Above the emergency door of a feed tub, ration would spill through the gap between the tub's wall and the door. Close that gap; one per tub, 40 a year. Measure outwards from the tub's centre, sideways from the door's middle, and up from the floor. The wall's outside lies 1,240 mm out as far as 206 mm to each side, then curves in to 1,223 at 415. The door's inner face slides up and down at 1,272. Upright posts face each other at ±415, and guide bars fill 1,262 to 1,270 between 385 and 415 on each side. The opening in the wall ends 750 mm up; the shut door reaches 800. Feed presses on the closure with roughly 0.1 kN. Wet, acid silage lies against it.

The load is trivial, so the fit decides. A flat shelf of 8 mm S355 lies across the gap from post to post and also ties the posts together. Laser cutting follows the wall's curve directly, so the plate needs neither bending nor grinding before it is welded.

Its underside is 760 mm up. That is 10 mm above the opening's edge, which leaves wall for a weld, and 40 mm below the top of the shut door, so the door still covers it.

The outer edge stops at 1,270 mm, flush with the guide bars and 2 mm short of the sliding door. The door has that much play inwards and as much outwards, so the gap runs from nothing to 4 mm: narrow enough to hold back forage. A door that is drawn in slides on the guide bars and can rub the shelf too, so the shelf must not stand proud of them once welded. At each end a notch steps back to 1,262 round the guide bar, with 1 mm of side play for fitting. The shelf is therefore only 30 mm deep in the middle and about 39 at the posts.

The part in build123d (millimetres):

```python
"""Door header. It lies on the tub's left side, so outwards is -x; z = 0 is its underside, 760 above the tub's floor."""

import math
from functools import cache
from build123d import *

TUB_R = 1240
LEAN = 15
SIN, COS, TAN = (f(math.radians(LEAN)) for f in (math.sin, math.cos, math.tan))
PORT_H = 750
SPARE_HALF = 415
SPARE_X = -1272
GUIDE = (8, 30)
JAMB_T = 8
DOOR_PLAY = 2


def wall_x(y, z):
    """Where the tub's left side lies, outside."""
    return -math.sqrt(TUB_R ** 2 - (max(abs(y) - z * TAN, 0) * COS) ** 2) - 0.02


@cache
def make_door_header():
    top, inner = PORT_H + 10 + JAMB_T, SPARE_HALF - GUIDE[1] - 1
    with BuildPart() as part:
        with BuildSketch():
            with BuildLine():
                edge = Spline(*[(wall_x(y, top), y) for y in (top * TAN + (SPARE_HALF - top * TAN) * k / 4 for k in range(5))])
                Line((wall_x(0, top), 0), edge @ 0)
                Polyline(edge @ 1, (SPARE_X + DOOR_PLAY + GUIDE[0], SPARE_HALF), (SPARE_X + DOOR_PLAY + GUIDE[0], inner), (SPARE_X + DOOR_PLAY, inner), (SPARE_X + DOOR_PLAY, 0))
                mirror(about=Plane.XZ)
            make_face()
        extrude(amount=JAMB_T)
    return part.part


result = make_door_header()
```
